This part carries a rover's wheel motor and the wheel's main bearing, and fixes both to the leg. All distances run along the axle from the motor's mounting face; outboard is positive.

- Motor: 56 mm across, reaching back to -190; boss 31.92 mm across and 4 mm high; four M5 threads on a 44 mm circle.
- Bearing 20 × 32 × 7, from +8 to +15. Its outer ring must be held both ways; a loose spacer, 3.8 mm long, on the motor's boss backs it inboard.
- Hub: 23 mm across beyond the bearing, with a turning 60 mm flange at +28.5. The flange has four 9.5 mm holes on a 44 mm circle.
- Leg: 3 mm plate, outboard face at -68, with a 58 mm hole and four 5.5 mm holes on a 74 mm circle.

The bearing sees 520 N across the axle and 120 N along it; the motor's reaction peaks at 40 N m. Desert dust. Four are needed a year.

Motor pilot and bearing must share one axis, so I turn the part from 6061 and bore both seats as one: 31.98 mm, 15 mm deep. A 2 mm lip with a 29 mm bore closes its end. It stops the bearing's outer ring and clears the 23 mm hub by 3 mm all round.

The end wall is 17 mm thick, which takes boss, spacer, bearing and lip with 0.2 mm to spare. The motor's four screws pass through it from outboard, so with the wheel off they can be undone through the four holes in the hub's flange. Their heads stay clear of the hub's flange.

Behind the wall a 57 mm bore clears the motor, inside a 62 mm body. This 2.5 mm wall is ample: 520 N × 74.5 mm / 6,683 mm³ = 5.8 MPa at the flange.

The flange is 86 mm across and 5 mm thick, and is tapped M5 for the leg's screws, so no nuts have to be held behind the wheel.

CAD program (build123d, mm):

```python
"""Motor sleeve. z runs along the axle and points outboard; the motor's mounting face lies at z = -35."""

from collections import namedtuple
from math import cos, radians, sin, tan
from build123d import *

X, Y, Z = Vector(1, 0, 0), Vector(0, 1, 0), Vector(0, 0, 1)
PITCH = {2.5: 0.45, 3: 0.5, 4: 0.7, 5: 0.8, 6: 1, 6.35: 1.27, 8: 1.25, 12: 1.75}
CLEARANCE = {2.5: 2.9, 3: 3.4, 4: 4.5, 5: 5.5, 6: 6.6, 8: 9}
DRILL_POINT = 118
LEAD_IN = 0.5
SEAT_GRIP = 0.02
MOTOR_FACE = -35
MOTOR_D = 56
MOTOR_PILOT = 32
MOTOR_PCD = 44
SLEEVE_D, SLEEVE_WALL, SLEEVE_FLANGE, SLEEVE_FLANGE_T, SLEEVE_PCD = 62, 17, 86, 5, 74
SLEEVE_END = MOTOR_FACE + SLEEVE_WALL
SLEEVE_LIP = 2
LIP_BORE = 29
BRACKET_T = 3
BRACKET_IN = -106


def frame(origin=(0, 0, 0), z=Z, x=None):
    """A place whose z axis points along z."""
    z = Vector(z)
    return Plane(origin, x_dir=x or (X - z * z.X if abs(z.X) < 0.9 else Y - z * z.Y), z_dir=z).location


def polar(radius, angle, centre=(0, 0)):
    return centre[0] + radius * cos(radians(angle)), centre[1] + radius * sin(radians(angle))


def bolt_circle(pcd, count, z=0, start=0):
    return [(*polar(pcd / 2, start + 360 * k / count), z) for k in range(count)]


Hole = namedtuple("Hole", "at way d depth kind blind sink")


def holes(points, way, d, depth, kind="cut", blind=False, sink=0):
    """Holes that enter at the points. kind: cut with the outline, drill, recess (it ends in the drill's point), tap or ream; sink: the diameter of a countersink."""
    return [Hole(Vector(p), Vector(way), d, depth, kind, blind, sink) for p in points]


def clear(points, way, screw, depth, kind="cut"):
    return holes(points, way, CLEARANCE[screw], depth, kind)


def tapped(points, way, screw, depth, blind=False):
    return holes(points, way, screw, depth, "tap", blind)


def pilot(hole):
    """Diameter and depth, to its shoulder, of the drill that goes before a blind thread."""
    return hole.d - PITCH[hole.d], hole.depth + 3 * PITCH[hole.d]


def drill(*tables):
    """Cuts the holes into the part that is being built."""
    tools = []
    for hole in (h for table in tables for h in table):
        r = hole.d / 2
        mouth = [(hole.sink / 2, -1), (hole.sink / 2, 0), (r, hole.sink / 2 - r)] if hole.sink else [(r, 0)]
        end = [(r, hole.depth), (0, hole.depth + r / tan(radians(DRILL_POINT / 2)) * (hole.kind == "recess"))]
        if hole.blind and hole.kind == "tap":
            d, depth = pilot(hole)
            end = [(r, hole.depth), (d / 2, hole.depth), (d / 2, depth), (0, depth + d / 2 / tan(radians(DRILL_POINT / 2)))]
        section = Face(Wire.make_polygon([(a, 0, b) for a, b in [(0, mouth[0][1]), *mouth, *end]]))
        tools.append(frame(hole.at, hole.way) * Solid.revolve(section, 360, Axis.Z))
    add(tools, mode=Mode.SUBTRACT)


def outline(points, plane=Plane.XY, round_by=0):
    with BuildSketch(plane) as sketch:
        with BuildLine():
            Polyline(*points, close=True)
        make_face()
        if round_by:
            fillet(sketch.vertices(), round_by)
    return sketch.sketch


def turn(profile):
    """Revolves a half section of (diameter, z) about z."""
    revolve(outline([(d / 2, z) for d, z in profile], Plane.XZ), Axis.Z)


HUB_SHOULDER = SLEEVE_END - SLEEVE_LIP
SLEEVE_FOOT = BRACKET_IN + BRACKET_T
SLEEVE_PROFILE = [(MOTOR_D + 1, SLEEVE_FOOT), (SLEEVE_FLANGE, SLEEVE_FOOT), (SLEEVE_FLANGE, SLEEVE_FOOT + SLEEVE_FLANGE_T), (SLEEVE_D, SLEEVE_FOOT + SLEEVE_FLANGE_T),
                  (SLEEVE_D, SLEEVE_END - 1), (SLEEVE_D - 2, SLEEVE_END), (LIP_BORE, SLEEVE_END), (LIP_BORE, HUB_SHOULDER), (MOTOR_PILOT - SEAT_GRIP, HUB_SHOULDER),
                  (MOTOR_PILOT - SEAT_GRIP, MOTOR_FACE + LEAD_IN), (MOTOR_PILOT + 1, MOTOR_FACE), (MOTOR_D + 1, MOTOR_FACE)]
SLEEVE_TAPS = tapped(bolt_circle(SLEEVE_PCD, 4, SLEEVE_FOOT, 45), Z, 5, SLEEVE_FLANGE_T)
SLEEVE_SCREWS = clear(bolt_circle(MOTOR_PCD, 4, SLEEVE_END, 45), -Z, 5, SLEEVE_WALL, "drill")

with BuildPart() as sleeve:
    turn(SLEEVE_PROFILE)
    drill(SLEEVE_TAPS, SLEEVE_SCREWS)

result = sleeve.part
```
